This part is the rear end of a golf trolley's folding front frame. All positions are from the axis of its M8 hinge bolt: x sideways along the bolt, y forward along the frame, z up.

- It turns between two fixed cheeks 78 mm apart, through 135°, front end downward.
- In use it butts on a fixed flat face whose plane passes 10 mm behind the bolt axis. The face's top leans back 14°, and it begins at about z 3.5.
- Two frame tubes, 19 mm outside, lie along y at x ±26, z 16, and start at y -8.
- A toggle latch sits on top at z 34, with 4.1 mm holes at x ±16.5, y 0 and 30. It pulls rearward with up to 1,100 N; a caster's blow shuts the joint with 210 N m.
- No slack at the tubes. Outdoor use.
- Yearly need: 3,000.

The back face has to meet its partner flat, yet swing away downward. I lean it 14° to match. Its lower rear edge is rounded to 9.9 mm about the bolt, to turn just past the fixed face.

The part is moulded in PA6-GF30 and pulled along the tube sockets. These hold 48 mm of tube, with 0.3 mm of play at the tube's inner end plus draft, and run on behind it to the sloping back wall. Adhesive fills the gap, and a rivet through each side wall secures the tube.

The outside walls are 3 mm, but about 2.5 mm beside the sockets. The room between them is cored from the front. Ribs tie both sockets to the walls and to each other, and carry the latch's pull into the tubes. The blow puts about 90 MPa round the bolt, to be tested.

The body is about 76.4 mm wide at the bolt, which leaves 0.8 mm to each cheek. Bolt and rivet holes are drilled after moulding, since they run across the direction of pull.

CAD program (CadQuery, mm):

```python
"""Spine block."""

import math
import cadquery as cq

SIDES = (1, -1)
DRAFT = math.tan(math.radians(0.6))  # per mm, on mouldings
SOCKET_PLAY = 0.3  # on the diameter at the floor of a moulded socket; adhesive fills it, and the draft
WALL = 3
SPINE_TUBE = (19, 2)
RIVET_HOLE = 4.1
CHASSIS_TILT = 7
PIVOT_HOLE = 8.1
FRONT_TILT = -7
BLOCK_X, BLOCK_END, BLOCK_TOP, KNUCKLE_R, BLOCK_RIVET_Y = 38.6, 40, 34, 10, 24
SPINE_X = 26
SPINE_Z = 16
SPINE_FROM = -8
LATCH_Y, LATCH_RIVETS = 4, [(x, y) for x in (4, -26) for y in (-16.5, 16.5)]


def turned(corners, side):
    """Revolves a half section (radius, y) about the axis of a spine tube."""
    return (
        cq.Workplane("XY", origin=(side * SPINE_X, 0, SPINE_Z))
        .polyline(corners).close()
        .revolve(360, (0, 0), (0, 1))
    )


def block_side(inset):
    """The spine block from the side: its back butts on the fixed face, and its rounded lower edge turns about the bolt."""
    lean = math.radians(CHASSIS_TILT - FRONT_TILT)
    back = lambda z: -(KNUCKLE_R - inset) / math.cos(lean) - z * math.tan(lean)
    low, top, end = -KNUCKLE_R + inset, BLOCK_TOP - inset, BLOCK_END + bool(inset)
    brow = top - (BLOCK_END - back(top)) * DRAFT
    return [(end, low - BLOCK_END * DRAFT), (back(low), low), (back(brow), brow), (end, top)]


def block_walls():
    """The two sockets and their ribs."""
    rib = [(-1.7, -25), (-0.95, 45), (0.95, 45), (1.7, -25)]
    walls = (
        cq.Workplane("YZ")
        .polyline([(y, SPINE_Z + w) for w, y in rib]).close()
        .extrude(SPINE_X, both=True)
    )
    r = (SPINE_TUBE[0] + SOCKET_PLAY) / 2 + 0.02
    for side in SIDES:
        upright = cq.Workplane("XY", origin=(side * SPINE_X, 0, -20)).polyline(rib).close().extrude(60)
        socket = turned([(0, -25), (12.9, -25), (12.1, 45), (0, 45)], side)
        bore = turned([(0, -26), (r + (-26 - SPINE_FROM) * DRAFT, -26), (r + (46 - SPINE_FROM) * DRAFT, 46), (0, 46)], side)
        walls = walls.union(upright).union(socket).cut(bore)
    return walls


def block_body(inset):
    wide, long = BLOCK_X - inset, 2 * BLOCK_END
    profile = block_side(inset)
    plan = [(wide + DRAFT * (long - BLOCK_END), long), (wide - DRAFT * long, BLOCK_END - long)]
    body = (
        cq.Workplane("YZ")
        .polyline(profile).close()
        .extrude(50, both=True)
        .edges(cq.selectors.NearestToPointSelector((0, *profile[1])))
        .fillet(KNUCKLE_R - inset - 0.1)
        .intersect(
            cq.Workplane("XY", origin=(0, 0, -20))
            .polyline(plan + [(-x, y) for x, y in reversed(plan)]).close()
            .extrude(60)
        )
        .edges()
        .filter(lambda e: e.Center().z > BLOCK_TOP - inset - 1 and abs(e.Center().x) > 20)
        .fillet(5 - inset)
    )
    if inset:  # the room is divided by the two sockets and their ribs
        body = body.cut(block_walls())
    return body


holes = True

r = (SPINE_TUBE[0] + SOCKET_PLAY) / 2
block = block_body(0).cut(block_body(WALL))
for side in SIDES:
    block = block.cut(
        turned([(0, SPINE_FROM), (r, SPINE_FROM), (r + 0.48, BLOCK_END - 0.8), (r + 1.2, BLOCK_END), (0, BLOCK_END)], side)
    )
    if holes:
        block = block.cut(
            cq.Workplane("YZ", origin=(side * SPINE_X, BLOCK_RIVET_Y, SPINE_Z))
            .circle(RIVET_HOLE / 2)
            .extrude(side * 20)
        )
if holes:
    block = block.cut(cq.Workplane("YZ").circle(PIVOT_HOLE / 2).extrude(50, both=True))
    block = block.cut(
        cq.Workplane("XY", origin=(0, 0, BLOCK_TOP + 1))
        .pushPoints([(y, LATCH_Y - x) for x, y in LATCH_RIVETS])
        .circle(RIVET_HOLE / 2)
        .extrude(-5.5)
    )

result = block
```
